Where a robot's wiring enters or leaves a casting, a two-part clamp holds it. This is the half that sits on the casting. It must be fixed there first and lie open while the wiring is laid in.

Datum: the wiring's axis, in the plane where the halves meet. The casting has two M5 bosses, 16 mm across, at 27 mm either side, with their faces 20.5 mm below the datum. The other half is pulled down by two M4 screws at 18 mm either side, which enter this half by 8 mm.

The clamp grips a rubber insert, 26 mm outside and 15 inside, wrapped in 0.5 mm cloth. The rubber should be squeezed by about a fifth of its wall. The pull is only that of a flexing cable loop. Each robot has four clamps, so we need 4,000 a year.

The half is a plain block milled from 6061 bar, 68 mm wide, 15 long and 20.5 high, so that it fills the height from the bosses to the parting plane.

Its half-round is 25 mm in diameter. Insert and cloth measure 27 mm, so each side gives 1 mm; on a 5.5 mm rubber wall that is 18%. Under the half-round 8 mm of metal remain.

The M5 screws go in from the parting face. Their heads lie in counterbores 8.5 mm deep, 3.5 mm below the surface, so the second half closes flat over them. The M4 threads are 10 mm deep and sit between counterbore and half-round, with 2.25 mm of wall outside them and 3.5 mm inside.

CAD program (CadQuery, mm):

```python
"""Conduit saddle. The origin lies on the wiring's axis, which is x; z points down, from the parting plane to the casting."""

import cadquery as cq

PITCH = {3: 0.5, 4: 0.7, 5: 0.8, 6: 1, 8: 1.25, 10: 1.5, 12: 1.75, 16: 2}  # ISO 261, coarse
CLEAR = {3: 3.4, 4: 4.5, 5: 5.5, 6: 6.6, 8: 9, 10: 11, 16: 18}  # clearance holes, up to M10 ISO 273 medium
SINK = {3: 6, 4: 8, 5: 9.5, 6: 11, 8: 14, 10: 17.5, 16: 31}  # counterbores and spot faces

CLAMP_BORE = 25
SADDLE_W = 68
SADDLE_T = 15
SADDLE_H = 20.5
SADDLE_SCREWS, CLAMP_SCREWS = [(0, -27), (0, 27)], [(0, -18), (0, 18)]

SADDLE_HEADS = SADDLE_H - 12
CLAMP_M = 4
thread_depth = 2 * CLAMP_M + 2
drilled_depth = thread_depth + 3 * PITCH[CLAMP_M]  # how deep the drill goes at its full diameter
drilled_d = CLAMP_M - PITCH[CLAMP_M]

parting = cq.Workplane(cq.Plane(origin=(0, 0, 0), xDir=(1, 0, 0), normal=(0, 0, -1)))
bore = cq.Workplane("YZ").circle(CLAMP_BORE / 2).extrude(SADDLE_T, both=True)

half = (
    cq.Workplane("XY")
    .rect(SADDLE_T, SADDLE_W)
    .extrude(SADDLE_H)
    .cut(bore)
    .copyWorkplane(parting)
    # screw counterbores and screw holes
    .pushPoints(SADDLE_SCREWS)
    .cboreHole(CLEAR[5], SINK[5], SADDLE_HEADS)
    # clamp threads
    .copyWorkplane(parting)
    .pushPoints(CLAMP_SCREWS)
    .cboreHole(drilled_d, CLAMP_M, thread_depth, depth=drilled_depth)
)

result = half
```
